Between a gear motor and its crank we want a slipping joint, so that a trapped finger is safe. You're designing the piece on the shaft; three a year, run dry indoors.

Zero is a retaining ring on the shaft that your part seats against. From there the 6 mm shaft runs on for 10 mm, with a flat (5.5 mm across) starting at 0.5 mm. The flat faces up when the parts go together, and access is from above.

The crank has a 12 mm H7 bore, is 5 mm thick, and its outer face must lie 12.8 mm from zero. Behind it come a wave washer (12 × 18, 25 N at 0.8 mm), a 0.5 mm shim and a 12 × 1 circlip. The crank must slip at about 0.1 N m and run true.

The hub is a sleeve with a flange at its outer end, turned from stainless 303, which cuts cleanly and doesn't rust on a dry friction face. Bore, seat and friction face are cut in one chucking, so the crank runs true.

The 18 mm flange matches the washer. Two faces at a mean radius of 7.5 mm with 25 N and a friction of 0.27 slip at 0.10 N m. Friction varies, so this needs measuring.

The sleeve is 11.95 mm, 0.05 mm under the crank's bore. Counting back from the crank's face, 12.8 − 5 − 0.8 − 0.5 − 1 puts the circlip groove at 5.5 mm. It is 1.1 mm wide and 11.5 mm in diameter.

An M3 set screw at 2.75 mm bears on the shaft's flat from above. That leaves 1.25 mm between its hole and the groove.

CAD program (FreeCAD, mm):

```python
"""Clutch hub. Its rear end seats on the circlip of the motor's shaft, which sets the crank's place."""

import FreeCAD as App
import Part
from FreeCAD import Vector

SHAFT_D = 6
M3 = 3
BREAK = 0.3
HUB_D = 12
HUB_PLAY = 0.05
FLANGE_D = 18
FLANGE_T = 1.5
SET_SCREW_AT = 2.75
GROOVE_AT, GROOVE_D, GROOVE_W = 5.5, 11.5, 1.1  # for a circlip DIN 471 12 x 1
CIRCLIP_T = 1
SHIM_T = 0.5
WAVE_FITTED = 0.8
CRANK_T = 5
SHIM_AT = GROOVE_AT + CIRCLIP_T
CRANK_AT = SHIM_AT + SHIM_T + WAVE_FITTED
FLANGE_AT = CRANK_AT + CRANK_T

hub = Part.makeCylinder((HUB_D - HUB_PLAY) / 2, FLANGE_AT)
hub = hub.fuse(Part.makeCylinder(FLANGE_D / 2, FLANGE_T, Vector(0, 0, FLANGE_AT))).removeSplitter()
hub = hub.cut(Part.makeCylinder(SHAFT_D / 2, FLANGE_AT + FLANGE_T))  # H7, for the motor's 6 mm D shaft

ends = [e for e in hub.Edges
        if isinstance(e.Curve, Part.Circle)
        and (abs(e.CenterOfMass.z) < 1e-4 or abs(e.CenterOfMass.z - FLANGE_AT - FLANGE_T) < 1e-4)]
hub = hub.makeChamfer(BREAK, ends)

groove = Part.makeCylinder(HUB_D / 2, GROOVE_W, Vector(0, 0, GROOVE_AT))
groove = groove.cut(Part.makeCylinder(GROOVE_D / 2, GROOVE_W, Vector(0, 0, GROOVE_AT)))
hub = hub.cut(groove)

# for the set screw, which is reached from above
hub = hub.cut(Part.makeCylinder(M3 / 2, HUB_D, Vector(0, 0, SET_SCREW_AT), Vector(0, 1, 0)))

result = hub
Part.show(result)
```
